A forklift mast tilts about two short pins, one each side; 400 a year. Design the pin.

Measure outwards from the inner face of the mast's lug. The lug is 30 mm thick with a 50 mm bore, and the pin becomes part of the mast there. The chassis post carries a bronze bush of 50 mm bore from 71 to 101 mm, where the post's outer face is. The bush's flange, 75 mm across, faces the mast at 66 mm. The pin also has to keep the mast from wandering sideways.

The worst load is 16 kN across the pin, with a full load on the forks and the tilt ram pushing. It rocks only from 2° forward to 4° back, slowly, many times a shift. Our fitters grease it from outside with an M8 nipple, and nothing may stick out past the post except that nipple.

Small, slow rocking never builds an oil film, so the pin must bring grease to the middle of its bush. An M8 thread in the outer end leads to a 3.5 mm cross hole, which opens into a groove 5 mm wide and 1 mm deep at 86 mm, half way along the bush.

It is turned from S355 bar, which welds well into the lug. The inner 30 mm is 49.8 mm across and fits the lug's bore. A 70 mm collar follows, up to 65.5 mm. It stops 0.5 mm short of the bush's flange, and so holds the mast sideways between the two posts. The journal is 49.75 mm, a running fit with room for grease, and ends flush with the post.

Beside the groove 25 mm of journal bears: 16,000 / (50 × 25) = 13 MPa. Bending where the journal leaves the collar is 16,000 × 20.5 / 12,090 = 27 MPa, and at the lug's face about 74 MPa.

CAD program (CadQuery, mm):

```python
"""Trunnion."""

import cadquery as cq

PITCH = {3: 0.5, 4: 0.7, 5: 0.8, 6: 1, 8: 1.25, 10: 1.5, 12: 1.75, 16: 2, 20: 2.5}
BODY_HALF = 416
SIDE_T = 10
INSIDE = BODY_HALF - SIDE_T
POST_T = 30
POST_X = INSIDE - POST_T
TRUNNION_BUSH = (50, 60, POST_T, 75, 5)  # bore, outside, length, flange, its thickness
GREASE_GROOVE, GREASE_WAY = (5, 1), 3.5  # from a nipple in each trunnion's end to a groove round its journal: width, depth
OUTER_X = 305
TRUNNION_LUG_T = 30
TRUNNION_COLLAR = 70


def turned(profile):
    """Corners (radius, height) revolved about the Z axis."""
    return cq.Workplane("XZ").polyline(profile).close().revolve(360, (0, 0, 0), (0, 1, 0))


def tapped(top, thread, depth):
    """A blind thread, with three pitches of core hole and the drill's point under it."""
    core = (thread - PITCH[thread]) / 2
    floor = depth + 3 * PITCH[thread]
    profile = [(0, 0), (thread / 2, 0), (thread / 2, -depth), (core, -depth), (core, -floor), (0, -floor - 0.6 * core)]
    return turned(profile).translate((0, 0, top))


def steps(start, stages, lead=0.5):
    """One side of a turned profile from stages (diameter, height at which it ends); both ends have a lead-in."""
    corners = []
    for diameter, end in stages:
        corners += [(diameter / 2, start), (diameter / 2, end)]
        start = end
    (r0, h0), (r1, h1) = corners[0], corners[-1]
    return [(r0 - lead, h0), (r0, h0 + lead), *corners[1:-1], (r1, h1 - lead), (r1 - lead, h1)]


def shaft(start, stages, lead=0.5):
    return turned([(0, start), *steps(start, stages, lead), (0, stages[-1][1])])


(journal, _, length, _, rim), (width, depth), end = TRUNNION_BUSH, GREASE_GROOVE, INSIDE - OUTER_X
running, middle = journal - 0.25, end - length / 2

pin = shaft(
    0,
    [
        (journal - 0.2, TRUNNION_LUG_T),
        (TRUNNION_COLLAR, POST_X - rim - OUTER_X - 0.5),
        (running, middle - width / 2),
        (running - 2 * depth, middle + width / 2),
        (running, end),
    ],
    lead=1,
)
pin = pin.cut(tapped(end, 8, 13))
grease_way = cq.Workplane("YZ", origin=(0, 0, middle)).circle(GREASE_WAY / 2).extrude(journal / 2)
pin = pin.cut(grease_way)

result = pin
```
